The main circuit board of a powered foot prosthesis sits behind a window in the shank's side cheek. This part closes the window from inside, keeps out grit and splashes, and lets the board be seen. One sensor lead passes through it.

Sizes are forward and up from the ankle axis, in mm.
- Window corners, with radii: (2, 92) R3.5; (3.5, 68) R60; (15.5, 33) R4.5; (30, 68) R60; (32, 92) R3.5.
- The cheek's inner face is flat for 7 mm round the window, but only for 3 mm above its top edge, where a pocket begins.
- Round the window the cheek is 3 mm thick at its thinnest. A seat may take up to half of that.
- The lead's rubber grommet is centred at (15.5, 63). It suits an 8 mm hole in a 1 mm panel.
- No load beyond knocks from a finger or a stone.
- 60 a year.

The cover must be clear and take a knock, so it is polycarbonate, which does not shatter as acrylic does. The grommet wants a 1 mm panel, and 1 mm also lets the pane lie flush in a shallow seat, which leaves 2 of the cheek's 3 mm.

The outline is the window's, grown by 5 mm all round. That gives a wide bed for silicone and stays inside the 7 mm of flat face. Along the top only 3 mm of the lap rests on the cheek, and the last 2 mm bridge the edge of the pocket, so the bead there needs care. Growing the outline also rounds the tightest corners to 8.5 mm, which leaves no points to lift.

The one hole is 8 mm, at (15.5, 63), for the grommet. With a flat outline and a single hole, the pane is routed from sheet and needs no mould or die at 60 a year. A laser would brown and char the edges of polycarbonate and soot the clear face.

CAD program (OpenSCAD, mm):

```openscad
// Far pane. The ankle encoder's lead passes through it.

$fn = 96;

SHANK_WINDOW = [[2, 92, 3.5], [3.5, 68, 60], [15.5, 33, 4.5], [30, 68, 60], [32, 92, 3.5]];
MAIN_AT = [13.5, 91];
ANKLE_PLUG = [2, -28];
PANE_THICK = 1;
PANE_LAP = 5;  // the pane lies flush in a seat of the cheek
PANE_GROMMET = [8, 5, 12, 1.8];
PANE_GROMMET_AT = MAIN_AT + ANKLE_PLUG;
ARC_STEPS = 32;
eps = 0.01;

function xy(c) = [c[0], c[1]];
function unit(v) = v / norm(v);

// The arc that rounds corner c, between its neighbours, counterclockwise.
function rounded(before, c, after) =
    let (
        u = unit(xy(before) - xy(c)),
        v = unit(xy(after) - xy(c)),
        half = acos(u * v) / 2,
        inward = unit(u + v),
        centre = xy(c) + inward * c[2] / sin(half),
        middle = atan2(-inward[1], -inward[0]),
        sweep = 180 - 2 * half
    )
    [for (i = [0:ARC_STEPS])
        let (a = middle + sweep * (i / ARC_STEPS - 0.5))
        centre + c[2] * [cos(a), sin(a)]];

// A convex polygon whose corners are rounded by the radius they carry.
module outline(corners) {
    n = len(corners);
    polygon([
        for (i = [0:n - 1])
            each rounded(corners[(i + n - 1) % n], corners[i], corners[(i + 1) % n])
    ]);
}

module drilled(d, depth) {
    translate([0, 0, -depth - eps])
        cylinder(d = d, h = depth + 2 * eps);
}

module pane_outline() {
    offset(r = PANE_LAP)
        outline(SHANK_WINDOW);
}

module pane() {
    difference() {
        linear_extrude(PANE_THICK)
            pane_outline();
        translate([PANE_GROMMET_AT[0], PANE_GROMMET_AT[1], PANE_THICK])
            drilled(PANE_GROMMET[0], PANE_THICK);
    }
}

pane();
```
